- The narrowest clamping finger of a box brake: it presses the sheet down along the bend line. It must be 25 mm wide: it ends a close row of twelve whose widths add up to 1270 mm.
- The folding leaf swings up to a plane through the bend line that rises rearward at 45°. Nothing may stand in front of this plane.
- Distances up the slope are from the nose. The beam's face is parallel to the plane and 14 mm behind it. It starts at 100 mm with a lip 14 mm thick.
- A groove in that face, 6 mm wide and 4.5 mm deep, starts at 108 mm. A slackened finger must hang in it and slide sideways.
- A clamp behind the lip has an M10 thread at 90 mm, tightened to 50 N m. Its two pads are centred at 64 mm, on the finger's back, and at 111.5 mm, on the lip.
- The sheet pushes the nose up with 23 N per mm of width.
- 500 a year.

The nose decides the material: a thin edge that sheet drags over must be hard. It is 42CrMo4, milled, hardened and ground.

The front face follows the 45° plane. The sole meets it at 45°, so it lies flat on the sheet, about 40 mm deep, and the nose is rounded to only 0.5 mm.

The body is 28 mm thick, level with the back of the beam's lip, so one clamp bears on both. A shoulder at 100 mm passes the push to the lip's edge. Above it a 14 mm tail lies on the beam's face. Its tongue, 5 mm wide and 4 mm high, hangs in the groove, and lifts out after three turns of the screw (4.5 mm).

The counterbore, 18 mm across, leaves 3.5 mm on each side. The section there is the weakest. The sheet's 570 N on a 75 mm arm makes 43 N m and about 40 N/mm². The screw bends it far more: at 50 N m it pulls with about 25 kN, of which the clamp's lower pad returns 11 kN on a 26 mm arm, or 290 N m. Together they make about 300 N/mm²; hardened 42CrMo4 yields above 750 N/mm². The counterbore's floor is rounded, against cracks in hardening.

The model, in FreeCAD:

```python
"""Finger 25."""

import math
import FreeCAD as App
import Part
from FreeCAD import Vector

SCREW_HOLE = 11
SCREW_SINK = 18
SCREW_HEAD = 10
TOOLS = {25: (1, 0), 30: (1, 0), 35: (1, 0), 40: (1, 0), 45: (1, 0), 50: (2, 25), 75: (2, 35), 100: (2, 50), 150: (2, 80), 200: (3, 70), 250: (4, 66), 270: (4, 70)}
TOOL_HOLES = {w: [(k - (n - 1) / 2) * pitch for k in range(n)] for w, (n, pitch) in TOOLS.items()}
FINGER_SCREW_AT = 90
TOOL_T = 14  # of the finger's tail
NOSE_ANGLE, NOSE_R, SINK_R, SINK_EDGE = 45, 0.5, 0.5, 0.5
FINGER_L, FINGER_T, FINGER_SHOULDER, FINGER_ROOT_R = 114, 28, 100, 0.5
FINGER_TAIL, TAIL_ANGLE = 121, 60  # the tail slopes on behind the face, and lengthens its seat
KEY_AT = 108.5
KEY_W = 5
KEY_H = 4


def tan(degrees):
    return math.tan(math.radians(degrees))


def sink_edges(tool, z):
    """The counterbores' circles at height z."""
    return [e for e in tool.Edges
            if isinstance(e.Curve, Part.Circle)
            and abs(e.Curve.Radius - SCREW_SINK / 2) < 1e-4
            and abs(e.Curve.Center.z - z) < 1e-4]


def tool_screw_holes(tool, xs, y, deeper=0):
    """Counterbores in a face at z = 0; their floors are rounded, against cracks in hardening, and their mouths are chamfered."""
    depth = SCREW_HEAD + deeper
    for x in xs:
        tool = tool.cut(Part.makeCylinder(SCREW_HOLE / 2, 2 * FINGER_T, Vector(x, y, -2 * FINGER_T)))
        tool = tool.cut(Part.makeCylinder(SCREW_SINK / 2, depth, Vector(x, y, -depth)))
    tool = tool.makeFillet(SINK_R, sink_edges(tool, -depth))
    return tool.makeChamfer(SINK_EDGE + deeper, sink_edges(tool, 0))


def corners(solid, *points):
    """The edges along x through the section's points (y, z)."""
    return [e for e in solid.Edges
            if any(e.CenterOfMass.distanceToPoint(Vector(0, y, z)) < 1e-4 for y, z in points)]


def make_finger(width):
    """Its face on z = 0 and its nose along x."""
    roots = [(y, -TOOL_T) for y in (FINGER_SHOULDER, KEY_AT, KEY_AT + KEY_W)]
    key = [(KEY_AT, -TOOL_T - KEY_H), (KEY_AT + KEY_W, -TOOL_T - KEY_H)]
    tail = [(FINGER_TAIL, -TOOL_T), (FINGER_TAIL, (FINGER_L - FINGER_TAIL) * tan(TAIL_ANGLE)), (FINGER_L, 0)]
    section = [(0, 0), (FINGER_T / tan(NOSE_ANGLE), -FINGER_T), (FINGER_SHOULDER, -FINGER_T),
               roots[0], roots[1], *key, roots[2], *tail, (0, 0)]
    wire = Part.makePolygon([Vector(-width / 2, y, z) for y, z in section])
    finger = Part.Face(wire).extrude(Vector(width, 0, 0))
    finger = finger.makeFillet(NOSE_R, corners(finger, (0, 0)))
    finger = finger.makeFillet(FINGER_ROOT_R, corners(finger, *roots))
    return tool_screw_holes(finger, TOOL_HOLES[width], FINGER_SCREW_AT)


result = make_finger(25)
Part.show(result)
```
